A drone spreads fertiliser and seed by dropping it on a spinning disc. Design the disc.

- Datum: the spindle's axis, z 0 on the disc's upper face.
- Above it sits a hub with a 44 mm flange and a 7.9 mm centring spigot that points down. Three M4 screws on a 10 mm radius, 120 degrees apart, come from below.
- Six aluminium angle vanes, 15 x 15 x 1.5 mm, lie on the upper face from radius 35 to 200 mm and must stay on for good.
- Granules land 66 mm from the axis.
- Speed: up to 1,500 rpm; motor torque 0.9 N m.
- Apart from the landing skids it is the lowest part over stubble, so its underside should be smooth.
- Abrasive, corrosive dust; daily hosing. 150 a year.

The vanes reach 200 mm, so the disc is 410 mm across and leaves 5 mm beyond their ends. At 1,500 rpm its rim runs at 157 x 0.205 = 32 m/s. The stress from spinning is only a few MPa, so thickness is a matter of stiffness, and the vanes supply most of that as ribs. A sheet of 1.5 mm is enough and keeps the bare disc near 0.5 kg.

I choose 5052 because it resists fertiliser and can be spot welded to the vanes. Welds add no screw heads underneath. The blank is laser cut flat, its edges are broken by 0.3 mm, and the welded disc is powder coated.

The centre hole is 8.2 mm for the hub's spigot, which centres the disc. Three 4.5 mm holes take the screws, and the hub's 44 mm flange backs the thin sheet round them.

The model, in build123d:

```python
"""Spreader disc. Here z 0 is the underside; the brief's datum, the upper face, is at z 1.5."""

import math
from build123d import *

def polar(r, angle):
    return r * math.cos(math.radians(angle)), r * math.sin(math.radians(angle))


CLEAR = {3: 3.4, 4: 4.5, 5: 5.5, 6: 6.6}  # ISO 273 clearance holes
DISC_D = 410
DISC_T = 1.5
DISC_SCREWS = [polar(10, 120 * k) for k in range(3)]
UP = (Align.CENTER, Align.CENTER, Align.MIN)


def rods(places, way, d, length, mode=Mode.ADD):
    with Locations(*[Plane(place, z_dir=way) for place in places]):
        Cylinder(d / 2, length, align=UP, mode=mode)


def holes(places, way, d, depth):
    rods(places, way, d, depth, Mode.SUBTRACT)


def level(points, z):
    return [(x, y, z) for x, y in points]


Z = Vector(0, 0, 1)

with BuildPart() as disc:
    Cylinder(DISC_D / 2, DISC_T, align=UP)
    holes([(0, 0, 0)], Z, 8.2, DISC_T)
    holes(level(DISC_SCREWS, 0), Z, CLEAR[4], DISC_T)

result = disc.part
```
